Design the plate that carries an elbow joint on the thin wall of a barrier arm. One sits on each face of the arm.

- The arm is an aluminium box with 1.5 mm walls, 45 mm thick. Its faces have a flat 80 mm wide. It ends 30 mm beyond the elbow's axis.
- A steel housing for the elbow's bushes passes through the arm. At each end it has a spigot of 27 mm diameter and 3 mm length, to be held tightly.
- The elbow pushes along the arm with 2.4 kN, shared by the two plates.
- Plates of the other arm swing past 5 mm off the face. Along the arm they reach up to about 90 mm from the axis, so no fastener may stand higher than that there.
- Inside the arm, webs run 18 mm to each side of its centre line.
- Weather: rain and splash.
- 2,000 a year.

A wall of 1.5 mm aluminium can't hold a press fit, so the housing is pressed into steel and the steel is bolted to the arm. The plate is 3 mm S235, as thick as the spigot is long. Its share of the push, 1.2 kN, bears on 27 x 3 mm with only 15 MPa.

The fasteners set the length. An M6 head on this plate stands 7 mm off the arm and would hit the swinging plates near the elbow. I therefore put the two bolts 98 mm from the axis, which makes the plate 139 mm long from the arm's end. They sit 30 mm off the centre line, outside the webs.

The width is 80 mm, the whole flat. The outline and the 6.6 mm bolt holes are laser cut. The seat is cut 1 mm small and reamed to 27 mm, because a press fit needs a truer hole than the laser leaves. The rest is powder coated.

The model, in FreeCAD:

```python
"""Inner cheek."""

import FreeCAD as App
import Part
from FreeCAD import Vector

M6_CLEAR = 6.6
INNER_TIP = 30
INNER_BOLTS = [(x, -98) for x in (-30, 30)]
CHEEK_T, CHEEK_W, CHEEK_L = 3, 80, 139
HOUSING_SEAT = 27

cheek = Part.makeBox(
    CHEEK_W, CHEEK_L, CHEEK_T, Vector(-CHEEK_W / 2, INNER_TIP - CHEEK_L, 0)
)
corners = [e for e in cheek.Edges if e.BoundBox.ZLength > CHEEK_T / 2]
cheek = cheek.makeFillet(3, corners)

holes = [Part.makeCylinder(HOUSING_SEAT / 2, CHEEK_T + 2, Vector(0, 0, -1))]
for x, y in INNER_BOLTS:
    holes.append(Part.makeCylinder(M6_CLEAR / 2, CHEEK_T + 2, Vector(x, y, -1)))

result = cheek.cut(holes)
Part.show(result)
```
